- Underside of a toy robot's boot; it carries the wheel drive, front rollers and ballast. Two per robot, 100,000 a year.
- Datum: floor under the boot's middle; x sideways, y to the heel, z up.
- Two wheels, 30 mm across, span x 24.5 to 31.5 on each side, axle at y 42, z 15.
- Two rollers, 14 mm across, span x 10 to 17 on each side. Their loose 3 × 40 mm pin lies at y -49, z 7.
- The drive's four ears rest at x ±17.5, y -19.5 and 20, z 10.
- Ballast plates, stacked 10 mm high, lie on top at z 8.6, with 3 mm holes at x ±14, y -31. Forward of y -40.5 they are only a tongue, x ±9.4, that reaches between the rollers and over their pin to y -54. 2.6 × 16 mm screws hold them.
- The boot's upper meets the sole at z 18 and rises to z 53, with screw bosses at x ±29, y -23 and x ±19, y 55.
- Smooth indoor floors; the sole must not drag. A child may push the boot sideways with 30 N.

Everything in the boot stands on this part, so I make it a tray in black ABS, 16 mm high, with 2 mm sides and a 1.6 mm floor. Its underside is 2 mm above the ground: the wheels stay hidden and the sole does not drag.

Four windows let wheels and rollers through. At the floor's level a wheel is 19.5 mm long and its window 23 mm.

A plain 2 mm toe wall would rub on the rollers. At its outer edge, x 17, a roller would have no gap to the wall, and when it slides 0.5 mm outward, to the edge of its window, the two would overlap by about 0.2 mm. The brief fixes the pin, so I notch the inside of the wall there, from x 15 to 18.1 and up to z 14. That leaves 1.2 mm of wall at the pin's height and 1 mm at its foot, and the roller has over 0.5 mm even when it slides. The mould forms the notches from below, through the rollers' windows, so the rim under the upper keeps its full width.

The roller pin drops into open cradles, 1.6 mm thick, whose tops are level with the ballast bosses at z 8.6. The lowest plate then shuts the pin in with 0.1 mm to spare, and two ribs stop its ends. No other fastener is needed.

Bosses at z 10 take the drive's ears. A 30 N side push is worst at the top of the upper, 43 mm above them: 1.29 N m over 35 mm, about 37 N of pull. Two screws share it, 18 N each, which is little for 2.6 mm screws in ABS. Four wells take screws from below into the upper. All of these stand along the mould's pull, so it needs no slides. A notched welt runs round the top edge.

The part in CadQuery (millimetres):

```python
"""Sole. It is drawn upside down: u is x, v is y, and w runs down from the seam with the boot's upper.

The last line turns it upright. Its origin then lies in the seam, 18 mm above the floor, and its underside at z = -16.
"""

import math
import cadquery as cq

RELIEF_DRAFT = 0.6
BOSS_DRAFT = 0.55
BOSS_D, PILOT_D, CLEAR_D = 5.4, 2.1, 2.9  # for 2.6 tapping screws
WELL_D, HEAD_ROOM, FLOOR, SPIGOT = 8.4, 5.4, 1.8, 1.0

SOLE_Z, BOOT_Z, SOLE_WALL, SOLE_FLOOR = 2, 18, 2, 1.6
SOLE = [(35.2, -60.3, 32), (39.6, -14, 150), (39, 63.5, 8)]  # corners (u, v, radius) of the right half
SOLE += [(-u, v, r) for u, v, r in reversed(SOLE)]
BOOT_SCREWS = [(side * u, v) for side in (-1, 1) for u, v in ((29, -23), (19, 55))]
WELT_NOTCHES = (-38, -10, 14, 38)
WHEEL_D, WHEEL_X, WHEEL_WIDE, AXLE_D = 30, 24.5, 7, 3
ROLLER_D, ROLLER_X, ROLLER_WIDE, ROLLER_Y, ROLLER_PIN = 14, 10, 7, -49, 40  # the rollers turn on a loose pin
WEIGHT_Z = 8.6
WEIGHT_HOLES = [(-14, -31), (14, -31)]
AXLE = (42, WHEEL_D / 2)
CASE_EARS = (-19.5, 20)
EAR_Z = 10
EAR_W = 17.5


def tan(degrees):
    return math.tan(math.radians(degrees))


def down(z):
    """A height over the floor as the sole's w."""
    return BOOT_Z - z


def outline(w, t):
    """The sole's outline at height w, inset by t."""
    points = [cq.Vector(u, v, w) for u, v, _ in SOLE]
    ways = [(b - a).normalized() for a, b in zip(points, points[1:] + points[:1])]
    arcs = []
    for (_, _, r), p, a, b in zip(SOLE, points, ways[-1:] + ways, ways):
        inward = (b - a).normalized()
        centre = p + inward * (2 * r / (a + b).Length)
        arcs.append([
            centre + cq.Vector(a.y, -a.x, 0) * (r - t),
            centre - inward * (r - t),
            centre + cq.Vector(b.y, -b.x, 0) * (r - t),
        ])
    edges = []
    for c, d in zip(arcs, arcs[1:] + arcs[:1]):
        edges.append(cq.Edge.makeThreePointArc(*c))
        edges.append(cq.Edge.makeLine(c[2], d[0]))
    return cq.Wire.assembleEdges(edges)


def sole_prism(w1, t=0.0, draft=1.5, at=0.0):
    """The sole's outline drawn up from the seam to w1, inset by t at height at, with draft."""
    wires = [outline(w, t + (w - at) * tan(draft)) for w in (0, w1)]
    return cq.Workplane(obj=cq.Solid.makeLoft(wires, True))


def sole_form(t):
    return sole_prism(down(SOLE_Z) - t * SOLE_FLOOR / SOLE_WALL, t)


def flare(u, v, length, width, w0, draft):
    """A rectangular block about (u, v), true to size at w0, that widens upward by its draft."""
    height = BOOT_Z - w0
    grow = 2 * height * tan(draft)
    return (
        cq.Workplane("XY", origin=(u, v, w0))
        .rect(length, width)
        .workplane(offset=height)
        .rect(length + grow, width + grow)
        .loft(ruled=True)
    )


def post(at, d, w0, w1=BOOT_Z, draft=BOSS_DRAFT):
    """A round boss or hole, d across at w0, that widens upward by its draft."""
    height = w1 - w0
    return cq.Workplane(
        obj=cq.Solid.makeCone(d / 2, d / 2 + height * tan(draft), height, cq.Vector(at[0], at[1], w0))
    )


def window(u, v, length, width):
    """A pair of windows through the floor."""
    w0 = down(SOLE_Z + SOLE_FLOOR) - 0.05
    return (
        cq.Workplane("XY", origin=(0, v, w0))
        .pushPoints([(-u, 0), (u, 0)])
        .rect(length, width)
        .extrude(down(SOLE_Z) + 1 - w0)
        .edges("|Z")
        .fillet(1)
    )


ears = [(side * EAR_W, v) for side in (-1, 1) for v in CASE_EARS]

# the welt
sole = sole_prism(down(10), -0.6)
for side in (-1, 1):
    for v in WELT_NOTCHES:
        sole = sole.cut(flare(side * 35, v, 20, 2.4, -1, RELIEF_DRAFT))

sole = sole.union(sole_form(0)).cut(sole_form(SOLE_WALL))

# Room in the toe wall for the rollers' outer edges; the cavity forms it through their windows, and 1.2 of the wall stays at the pin's height.
seat = down(ROLLER_D / 2)
toe = sole_prism(BOOT_Z, 1.2 + seat * tan(1.5), draft=-RELIEF_DRAFT, at=seat)
for side in (-1, 1):
    notch = flare(
        side * (ROLLER_X + ROLLER_WIDE / 2 + 3.05), ROLLER_Y - 8.25, ROLLER_WIDE - 3.9, 5.5, down(ROLLER_D), RELIEF_DRAFT
    )
    sole = sole.cut(notch.intersect(toe))

# Bosses and ribs, ended in the middle of the wall
hung = [post(at, WELL_D, -SPIGOT) for at in BOOT_SCREWS]
hung += [post(at, BOSS_D, down(EAR_Z)) for at in ears]
hung += [post(at, BOSS_D, down(WEIGHT_Z)) for at in WEIGHT_HOLES]
for side in (-1, 1):
    for u in (ROLLER_X - 1.4, ROLLER_X + ROLLER_WIDE + 1.4):  # cradles
        hung.append(flare(side * u, ROLLER_Y, 1.6, 8, down(WEIGHT_Z), BOSS_DRAFT))
    hung.append(flare(side * (ROLLER_PIN / 2 + 1.1), ROLLER_Y, 1.4, 4, down(WEIGHT_Z), BOSS_DRAFT))  # stop

middle = sole_form(SOLE_WALL / 2).union(
    cq.Workplane("XY").box(200, 300, 40, centered=(True, True, False)).translate((0, 0, -40))
)
for tool in hung:
    sole = sole.union(tool.intersect(middle))

# the rollers' pin
r = AXLE_D / 2 + 0.08
sole = sole.cut(
    cq.Workplane("YZ")
    .polyline([
        (ROLLER_Y - r - 0.1, seat - 3),
        (ROLLER_Y - r, seat + r),
        (ROLLER_Y + r, seat + r),
        (ROLLER_Y + r + 0.1, seat - 3),
    ])
    .close()
    .extrude(ROLLER_PIN / 2, both=True)
    .edges("|X")
    .edges(">Z")
    .fillet(1.4)
)

# The room for head and driver, the screw's clearance hole and the socket that centres the boss.
head, hole, socket = HEAD_ROOM / 2, CLEAR_D / 2, BOSS_D / 2 + 0.12
well_bore = (
    cq.Workplane("XZ")
    .polyline([
        (0, -SPIGOT - 0.1),
        (socket + 0.3, -SPIGOT - 0.1),
        (socket, -SPIGOT + 0.3),
        (socket, 0),
        (hole, 0),
        (hole, FLOOR),
        (head, FLOOR),
        (head + 130 * tan(BOSS_DRAFT), 130),
        (0, 130),
    ])
    .close()
    .revolve(360, (0, 0), (0, 1))
)
for u, v in BOOT_SCREWS:
    sole = sole.cut(well_bore.translate((u, v, 0)))

sole = sole.cut(window(WHEEL_X + WHEEL_WIDE / 2, AXLE[0], WHEEL_WIDE + 1.8, 23))
sole = sole.cut(window(ROLLER_X + ROLLER_WIDE / 2, ROLLER_Y, ROLLER_WIDE + 1, 13.4))

# pilot holes
for at in ears:
    sole = sole.cut(post(at, PILOT_D, down(EAR_Z) - 0.1, down(SOLE_Z) - 0.95, -BOSS_DRAFT))
for at in WEIGHT_HOLES:
    sole = sole.cut(post(at, PILOT_D, down(WEIGHT_Z) - 0.1, down(SOLE_Z) + 0.1, -BOSS_DRAFT))

result = sole.mirror("XY")
```
